- The fastest ring of a pipette's mechanical counter: ten places a turn, read through a window. Every half turn it moves the next ring on by one place.
- Heights are from the lower end of its axle. The axle is 2 mm thick, knurled to 2.05 here, and must turn this ring without slip. The drive slips at an estimated 10 N·mm.
- Reading band: 6.1 to 8.7 mm.
- Carry pinion, 7 mm from the axle: 8 teeth, module 0.5, 20°, shift +0.3, 5.1 mm across. From 7.65 to 8.85 mm only every other tooth is present; above that, all eight. Each carry turns it two teeth; between carries it must be blocked.
- The next ring rests on this one at 9.9 mm and turns freely. A moulding stub hangs 0.5 mm below it at 2.6 mm radius.
- Room: 6 mm radius, but only 5.5 mm toward the carry pinion, which stands on a frame post up to 7.65 mm. Below 5.6 mm, window arms come within 2.2 mm of the axis. A frame post ends at 4.3 mm.
- Steam at 121 °C; 50,000 a year.

PPSU, injection moulded, gives small teeth that survive steam.

**Drum.** It is 10.6 mm across and 2.6 mm high, with ten ticks. Its plain rim stands against the pinion's long teeth and blocks them between carries.

**Carry.** Two pairs of teeth stand on top, 180° apart, because the next ring must move twice a turn. Each pair moves the pinion two teeth. Between the teeth of a pair the drum is notched 1.2 mm deep, so that a long pinion tooth can swing through.

**Hub.** Below the drum it is only 4.2 mm across, which lets the window's arms pass underneath. On top, a 3.6 mm hub carries the next ring, and the floor of a groove round it lies 0.6 mm below that ring, clear of its stub.

**Bore.** 1.98 mm on the 2.05 mm knurl gives 0.07 mm of press over 5 mm. At the axle's 1 mm radius the 10 N·mm is 10/1 = 10 N. Over the bore's 31 mm² that is a shear of 0.3 MPa, little for PPSU with a knurl pressed into it.

A recess underneath thins the drum's wall to 2 mm.

CAD program (CadQuery, mm):

```python
"""Fine ring. The hundredths: it carries twice a turn.

Heights here are from the ring's underside, 4.9 mm above the lower end of its axle.
"""

import cadquery as cq
from math import acos, cos, pi, radians, sin, tan

DRAFT = 0.6
SLOPE = tan(radians(DRAFT))
GATE_ROOM = 0.6
PLAY = 0.2  # across a running fit
KNURLED = 0.02
SEAM = 0.1
MODULE = 0.5
GEAR_TEETH = 20
SHIFT = 0.3
BACKLASH = 0.06
PRESSURE = radians(20)
DIGITS = 10  # places on a ring; the fine ring has 0, 2, 4, 6, 8 twice round, and so turns five times to the wheel's once
RING_PITCH = 5
DRUM_D = 10.6
DRUM_L = 2.6
TOOTH_L = 1.2
CORING_R = 2.6
CORING_D = 1.4
AXLE_D = 2


def post(d, start, end, taper=0):
    """Round bosses or holes, d across at the start and narrowing toward the end."""
    return cq.Workplane("XY", origin=(0, 0, start)).circle(d / 2).extrude(end - start, taper=taper)


def teeth(count, which, shift, tip_d, start, end, module=MODULE):
    """A root circle with involute teeth at the numbered places; a gap lies on +x."""
    pitch = module * count / 2
    base, root, tip = pitch * cos(PRESSURE), pitch + (shift - 1.25) * module, tip_d / 2

    def flank(r, side):
        a = acos(min(base / r, 1))
        half = (module * (pi / 2 + 2 * shift * tan(PRESSURE)) - BACKLASH) / (2 * pitch) + tan(PRESSURE) - PRESSURE - tan(a) + a
        return r * cos(half), side * r * sin(half)

    tooth = (
        cq.Workplane("XY", origin=(0, 0, start))
        .moveTo(0, 0)
        .lineTo(*flank(base, 1))
        .threePointArc(flank((base + tip) / 2, 1), flank(tip, 1))
        .lineTo(*flank(tip, -1))
        .threePointArc(flank((base + tip) / 2, -1), flank(base, -1))
        .close()
        .extrude(end - start)
    )
    wheel = post(2 * root, start, end)
    for k in which:
        wheel = wheel.union(tooth.rotate((0, 0, 0), (0, 0, 1), (k + 0.5) * 360 / count))
    return wheel


def drum(*carries):
    """A counter ring's drum with its ticks. At each of the angles, two teeth and a notch move the next pinion on."""
    top = TOOTH_L + DRUM_L
    body = post(DRUM_D, TOOTH_L, top, taper=DRAFT)
    notch = (
        cq.Workplane("XY", origin=(0, 0, top - TOOTH_L))
        .polyline([(0, 0), (8, -8 * tan(pi / GEAR_TEETH)), (8, 8 * tan(pi / GEAR_TEETH))])
        .close()
        .extrude(TOOTH_L)
    )
    # the teeth stand on the notch's floor
    pair = teeth(
        GEAR_TEETH, (-1, 0), -SHIFT, DRUM_D - 3 * SLOPE * DRUM_L, top - TOOTH_L, top + TOOTH_L - SEAM
    )
    for angle in carries:
        body = body.cut(notch.rotate((0, 0, 0), (0, 0, 1), angle))
        body = body.union(pair.rotate((0, 0, 0), (0, 0, 1), angle))
    body = body.cut(post(2 * CORING_R + CORING_D + PLAY, RING_PITCH - GATE_ROOM, RING_PITCH))  # the next ring's gate runs in this
    body = body.union(post(AXLE_D + 1.6, top, RING_PITCH))
    ticks = (
        cq.Workplane("XY", origin=(0, 0, TOOTH_L))
        .polarArray(DRUM_D / 2, 0, 360, DIGITS)
        .rect(0.3, 0.25)
        .extrude(DRUM_L)
    )
    return body.cut(ticks)


groove = (
    cq.Workplane("XY", origin=(0, 0, TOOTH_L))
    .circle((DRUM_D - 4) / 2)
    .circle((AXLE_D + 2.4) / 2)
    .extrude(DRUM_L - TOOTH_L)
)

result = (
    drum(0, 180)
    .cut(groove)
    .union(post(AXLE_D + 2.2, 0, TOOTH_L))
    .cut(post(AXLE_D - KNURLED, 0, RING_PITCH))
)
```
